- Middle of the outer hull of a radio-controlled model submarine. It floods and bears no pressure. One is made.
- Datum: hull axis, x aft from the bow collar's front face, z up, clock angles from the top toward starboard.
- Bow collar ends at x 65, tail cone starts at x 460; both are 170 mm across, with spigots 165 mm across and 10 long that enter this part.
- It slides over a dry module up to 164.4 mm across.
- Top, x 262: an M4 spindle passes through, inside a tower of 78 mm bore that fills from below.
- Top, x 412: a switch, its tip at z 81, worked by finger.
- Pods: M5 screws at x 182 and 335 through points 95.75 mm out at 135 and 225 degrees, 27 degrees from upright, with 8.6 mm pegs. A straight key reaches them from above.
- Keel: M5 screws at x 102 and 122; finger and thumb reach a valve at x 378 to 407. The drive motor's cooling bar stands at x 378 to 411 and needs water round it.
- Air must escape, also from the tail. The tail cone's spigot has two windows for it, 47 mm wide, at x 456.3 to 459.8, 46 degrees to either side of the top.

Nothing here holds pressure, so a sawn PVC tube, 170 mm across with a 2.5 mm wall, is enough. At 394 mm long it leaves a 0.5 mm seam at each end. Extruded tube varies, so both ends are bored to 165.6 mm for 11 mm, which gives the spigots 0.3 mm all round.

Four 28 mm square vents in the deck let the air out and do other work too. Those at x 178 and 346 lie over the pod screws, whose lines leave the hull 10 mm off centre, inside the openings. The one at x 412 gives the finger its way to the switch. A 60 mm square hole in the keel at x 410 opens the way to the valve and lets water to the cooling bar.

Two 12 mm holes in the keel let water in and out, two more fill the tower, and a slot passes the spindle. Two notches in the rear edge, 47 mm wide and 2.5 deep, lie over the cone's windows and let air out of the tail. The pegs get 9 mm holes, drilled in a jig along the leaning screw lines.

The model, in CadQuery:

```python
"""Shell."""

from math import cos, radians, sin
import cadquery as cq

HULL_R = 85
HULL_WALL = 2.5
SEAM = 0.5
BORE_R = HULL_R - HULL_WALL
SPIGOT_R = BORE_R
SPIGOT_L = 10
SHELL_SEAT_R, SHELL_SEAT_L = SPIGOT_R + 0.3, SPIGOT_L + 1  # extruded tube varies: the shell's ends are bored to size
COLLAR_L = 65
CONE_X = 460
SHELL_FROM, SHELL_TO = COLLAR_L + SEAM, CONE_X - SEAM
TOWER_X = 262
VENT, VENT_CORNER = 28, 2.5
VENT_X = [TOWER_X + step for step in (-150, -84, 84, 150)]
SLIT_W, SLIT_L, SLIT_ANGLES = 2.5, 47, (46, -46)
FLOOD_D, FLOOD_X = 12, (220, 300)  # flood holes along the keel
HAND_HOLE_X, HAND_HOLE, HAND_HOLE_CORNER = 410, 60, 8  # in the keel: it lets finger and thumb to the valve, and water to the cooling bar
TOWER_FLOOD, SPINDLE_SLOT = 22, (8, 4.763)  # two more under the tower, and a slot for its spindle
POD_R = 31.5
POD_REACH = 138
POD_ANGLES = (225, 135)
STRUT_X = (182, 335)
STRUT_MID = (HULL_R + POD_REACH - POD_R) / 2
STRUT_LEAN = 18
STRUT_BORE = 9
STRUT_PEG_AT = 7
CAN_SCREW_X = (102, 122)
CLEAR = {3: 3.4, 4: 4.5, 5: 5.5, 6: 6.6}


def dial(r, angle):
    """The point (y, z) at a clock angle."""
    return r * sin(radians(angle)), r * cos(radians(angle))


def screw_angle(angle):
    """The clock angle of a strut's screw, which stands steeper than its strut."""
    return angle + STRUT_LEAN if angle < 180 else angle - STRUT_LEAN


def strut_hole(x, angle):
    """From inside a strut into the shell."""
    plane = cq.Plane(
        origin=(x, *dial(STRUT_MID, angle)),
        xDir=(1, 0, 0),
        normal=(0, *dial(-1, screw_angle(angle))),
    )
    return cq.Workplane(plane).workplane(offset=STRUT_PEG_AT).circle(STRUT_BORE / 2).extrude(12)


end = [(0, HULL_R), (0, SHELL_SEAT_R + 0.4), (1, SHELL_SEAT_R), (SHELL_SEAT_L, SHELL_SEAT_R), (SHELL_SEAT_L + 1, BORE_R)]
shell = (
    cq.Workplane("XZ")
    .polyline([*[(SHELL_FROM + x, r) for x, r in end], *[(SHELL_TO - x, r) for x, r in reversed(end)]])
    .close()
    .revolve(360, (0, 0, 0), (1, 0, 0))
)

# deck vents
vents = (
    cq.Workplane("XY")
    .pushPoints([(x, 0) for x in VENT_X])
    .rect(VENT, VENT)
    .extrude(HULL_R + 1)
    .edges("|Z")
    .fillet(VENT_CORNER)
)
spindle_slot = cq.Workplane("XY").center(TOWER_X, 0).slot2D(*SPINDLE_SLOT).extrude(HULL_R + 1)
tower_flood = (
    cq.Workplane("XY")
    .pushPoints([(TOWER_X + step, 0) for step in (-TOWER_FLOOD, TOWER_FLOOD)])
    .circle(FLOOD_D / 2)
    .extrude(HULL_R + 1)
)
shell = shell.cut(vents).cut(spindle_slot).cut(tower_flood)

# hand hole
hand_hole = (
    cq.Workplane("XY")
    .center(HAND_HOLE_X, 0)
    .rect(HAND_HOLE, HAND_HOLE)
    .extrude(-HULL_R - 1)
    .edges("|Z")
    .fillet(HAND_HOLE_CORNER)
)
shell = shell.cut(hand_hole)

# slits that let the air out of the tail
slit = (
    cq.Workplane("XY")
    .center(SHELL_TO + SLIT_W, 0)
    .rect(4 * SLIT_W, SLIT_L)
    .extrude(HULL_R + 1)
    .edges("|Z")
    .fillet(SLIT_W)
)
for angle in SLIT_ANGLES:
    shell = shell.cut(slit.rotate((0, 0, 0), (1, 0, 0), -angle))

# screw and flood holes along the keel
for xs, d in ((CAN_SCREW_X, CLEAR[5]), (FLOOD_X, FLOOD_D)):
    shell = shell.cut(cq.Workplane("XY").pushPoints([(x, 0) for x in xs]).circle(d / 2).extrude(-HULL_R - 1))

for x in STRUT_X:
    for angle in POD_ANGLES:
        shell = shell.cut(strut_hole(x, angle))

result = shell
```
